Each side of a robot's forearm has a long flat face that needs closing against weld spatter and splashes. The face is 102 mm high with round ends, whose centres are the wrist axis and a point 323 mm behind it. Measured forwards from the wrist axis and up, M4 threads 11 mm deep lie at (45, 0), (−123, ±45), (−224, ±45) and (−368, 0). On the right a belt drive stands 20.5 mm out of the face; on the left a moving loop of cable stands out 21.5 mm. A gasket 0.8 mm thick when squeezed goes underneath. The forearm swings close to the work, so bulk counts. At two per robot, 600 are used a year, and one pattern for both sides would save money.

Both faces have the same outline and nearly the same depth to cover, and the screw pattern is symmetrical about the forearm's middle line. One cover therefore serves both sides, simply turned over.

It is 27 mm deep with a 4 mm crown, leaving 23 mm inside plus the gasket. That clears the belt drive by about 3 mm and the cable loop by about 2 mm.

The shell is sand-cast in A356, rim up, and only the rim is faced before drilling. From the full 102 mm at the rim the sides slope in to a crown 68 mm high. The slope lets the pattern draw and takes bulk off the edges nearest the work.

The screw heads sit in 8 mm counterbores, 4 mm above the rim. There the whole seat lies in solid metal below the slope, and short M4 × 12 screws press directly on the gasket. Bosses of 13 mm surround them inside.

CAD program (CadQuery, mm):

```python
"""Side cover, as it sits on the right side. x runs forwards and z up; the wrist axis is at x = 670, z = 0, and the faced rim lies on y = 0."""

import cadquery as cq

WRIST_X = 670  # the wrist axis
DRAFT = 1.5
STOCK = 3  # on cast faces that are machined
CLEARANCE = {3: 3.4, 4: 4.5, 5: 5.5, 6: 6.6, 8: 9, 10: 11, 12: 13.5, 16: 18}
COUNTERBORE = {3: 6.5, 4: 8, 5: 10, 6: 11, 8: 15, 10: 18, 12: 20}


def right(y):
    """Looks to the robot's right, -y; sketched in x and z."""
    return cq.Workplane("XZ", origin=(0, y, 0))


def oblong(plane, x0, x1, y0, y1, r):
    return (
        plane.moveTo(x0 + r, y0)
        .lineTo(x1 - r, y0)
        .tangentArcPoint((r, r))
        .lineTo(x1, y1 - r)
        .tangentArcPoint((-r, r))
        .lineTo(x0 + r, y1)
        .tangentArcPoint((-r, -r))
        .lineTo(x0, y0 + r)
        .tangentArcPoint((r, -r))
        .close()
    )


FOREARM_H = 102
PAD_X = 347
COVER_H, CROWN_X, CROWN_H, COVER_WALL, COVER_GRIP = 27, (330, 686), 68, 4, 4  # each screw's whole seat lies below the bevel
COVER_SCREWS = [(PAD_X - 45, 0), (446, -45), (446, 45), (547, -45), (547, 45), (WRIST_X + 45, 0)]


def cover_body(wall=0):
    """A side cover on y = 0, rising to -y, or with a wall its inside."""
    r, rim = FOREARM_H / 2 - 1.3 * wall, 3

    def foot(y, grow):
        return oblong(right(y), PAD_X - r + wall - grow, WRIST_X + r - 0.5 * wall + grow, -r - grow, r + grow, r - 2 + grow)

    crown = oblong(right(wall - COVER_H), CROWN_X[0], CROWN_X[1], 0.5 * wall - CROWN_H / 2, CROWN_H / 2 - 0.5 * wall, 26)
    sections = [foot(STOCK, 0).val(), foot(-rim, -0.2).val(), crown.val()]
    body = cq.Workplane(obj=cq.Solid.makeLoft(sections, True))
    return body.faces("<Y").edges().fillet(4)


def side_cover_room():
    posts = right(STOCK).pushPoints(COVER_SCREWS).circle(13 / 2).extrude(COVER_H, taper=-DRAFT)
    return cover_body(COVER_WALL).cut(posts)


def side_cover_casting():
    return cover_body().cut(side_cover_room())


def make_side_cover():
    rim = oblong(right(0), PAD_X - 78, WRIST_X + 78, -78, 78, 25).extrude(-STOCK)
    return (
        side_cover_casting()
        .cut(rim)
        .copyWorkplane(right(-COVER_H))
        .pushPoints(COVER_SCREWS)
        .cboreHole(CLEARANCE[4], COUNTERBORE[4], COVER_H - COVER_GRIP)
    )


result = make_side_cover()
```
